A robot's column turns a full 360°. This part slides sideways when struck, then blocks the column at either end.

- Datum: middle of the groove's floor.
- Groove, in an iron post: 26 mm wide, 318 long, 100 deep, corners R10. The part must slide 84 mm either way in it.
- Toward the column's axis, 373 mm away, the groove's side is open for 240 mm of its length, from 24 mm above the floor.
- Striker: a rubber buffer of 80 mm diameter, centred 73 mm from the groove's centreline and 69 mm above its floor. It pushes along the groove with up to 140 kN.
- A tab on the column also passes, up to 38 mm above the floor. The column's skirt begins 122 mm from the centreline.
- A lid closes the groove at 100 mm.
- Cement dust, no lubricant. 300 a year.

The striker is off the groove's line, so the part becomes a T: a bar in the groove and a nose that reaches out to the buffer.

Two strokes of 84 mm leave 150 mm for the bar. It is 25 mm thick, with 1 mm of play for dust, and 99 mm high. Between its R10 corners it bears over 130 mm. The push acts 97 mm off its line at most, so it could jam only above a friction of 130 / (2 x 97) = 0.67. Dry steel on iron stays below that.

The nose is 40 mm wide and 55 high, and its underside is 44 mm above the floor, 6 mm over the tab. It needs that gap. The nose's weight tips the part toward the column, where the groove's open side holds it only 24 mm high. With 1 mm of play the tip, 84.5 mm beyond the bar, sinks by 84.5 / 24 = 3.5 mm. A nose 58 mm high has only 3 mm under it, so the tab strikes it by at least 0.5 mm; 55 mm leaves over 2 mm when it is tipped. At its root the buffer bends it with 140,000 x 60.5 x 6 / (55 x 40²) = 580 MPa. That asks for 42CrMo4, quenched and tempered to a tensile strength of about 900 MPa. Fillets ease the root.

Milled from a block, nearly two thirds would become chips. Investment casting gives the T ready to use, since 1 mm of play needs no machining.

The model, in FreeCAD:

```python
"""Stop dog. Upside down: its bar lies along y and stands up at x = 0, and its nose points along x."""

import math

import FreeCAD as App
import Part
from FreeCAD import Vector

POST_AT = 373
POST_H = 362
POST_GROOVE = 26
POST_GROOVE_Z = 262
DOG_BAR = 150
DOG_W = 40
DOG_H = 55  # leaves 44 mm under the nose, whose tip sinks 3.5 mm in the play
DOG_TIP = 276
DOG_PLAY = 1
DOG_L, DOG_FOOT = POST_AT + POST_GROOVE / 2 - DOG_PLAY / 2 - DOG_TIP, POST_H - POST_GROOVE_Z - DOG_H - 1

bar = POST_GROOVE - DOG_PLAY


def fillet_arc(start, center, end):
    """Quarter arc from start to end around center."""
    radius = (start - center).Length
    middle = center + (start + end - center * 2) * math.sqrt(0.5)
    assert abs((middle - center).Length - radius) < 1e-6
    return Part.Arc(start, middle, end).toShape()


def prism(points, arcs, direction):
    """Extrude a closed outline; arcs maps the index of a side's first point to its arc center."""
    edges = []
    for i, start in enumerate(points):
        end = points[(i + 1) % len(points)]
        if i in arcs:
            edges.append(fillet_arc(start, arcs[i], end))
        else:
            edges.append(Part.LineSegment(start, end).toShape())
    return Part.Face(Part.Wire(edges)).extrude(direction)


slide = Part.makeBox(bar, DOG_BAR, DOG_H + DOG_FOOT, Vector(0, -DOG_BAR / 2, 0))
slide = slide.makeFillet(10, [e for e in slide.Edges if e.BoundBox.ZLength > DOG_H])

# nose, with 10 mm fillets at the bar and 6 mm at the tip
w = DOG_W / 2
tee = prism(
    [
        Vector(bar / 2, -w - 10, 0),
        Vector(bar, -w - 10, 0),
        Vector(bar + 10, -w, 0),
        Vector(DOG_L - 6, -w, 0),
        Vector(DOG_L, -w + 6, 0),
        Vector(DOG_L, w - 6, 0),
        Vector(DOG_L - 6, w, 0),
        Vector(bar + 10, w, 0),
        Vector(bar, w + 10, 0),
        Vector(bar / 2, w + 10, 0),
    ],
    {
        1: Vector(bar + 10, -w - 10, 0),
        3: Vector(DOG_L - 6, -w + 6, 0),
        5: Vector(DOG_L - 6, w - 6, 0),
        7: Vector(bar + 10, w + 10, 0),
    },
    Vector(0, 0, DOG_H),
) if False else prism(
    [
        Vector(bar / 2, -w - 10, 0),
        Vector(bar, -w - 10, 0),
        Vector(bar + 10, -w, 0),
        Vector(DOG_L - 6, -w, 0),
        Vector(DOG_L, -w + 6, 0),
        Vector(DOG_L, w - 6, 0),
        Vector(DOG_L - 6, w, 0),
        Vector(bar + 10, w, 0),
        Vector(bar, w + 10, 0),
        Vector(bar / 2, w + 10, 0),
    ],
    {
        1: Vector(bar + 10, -w - 10, 0),
        3: Vector(DOG_L - 6, -w + 6, 0),
        5: Vector(DOG_L - 6, w - 6, 0),
        7: Vector(bar + 10, w + 10, 0),
    },
    Vector(0, 0, DOG_H),
)

# 6 mm fillet between the nose's top and the bar
side = prism(
    [
        Vector(bar / 2, -w, DOG_H / 2),
        Vector(bar + 6, -w, DOG_H / 2),
        Vector(bar + 6, -w, DOG_H),
        Vector(bar, -w, DOG_H + 6),
        Vector(bar, -w, DOG_H + 10),
        Vector(bar / 2, -w, DOG_H + 10),
    ],
    {2: Vector(bar + 6, -w, DOG_H + 6)},
    Vector(0, DOG_W, 0),
)

result = slide.fuse(tee).fuse(side).removeSplitter()
Part.show(result)
```
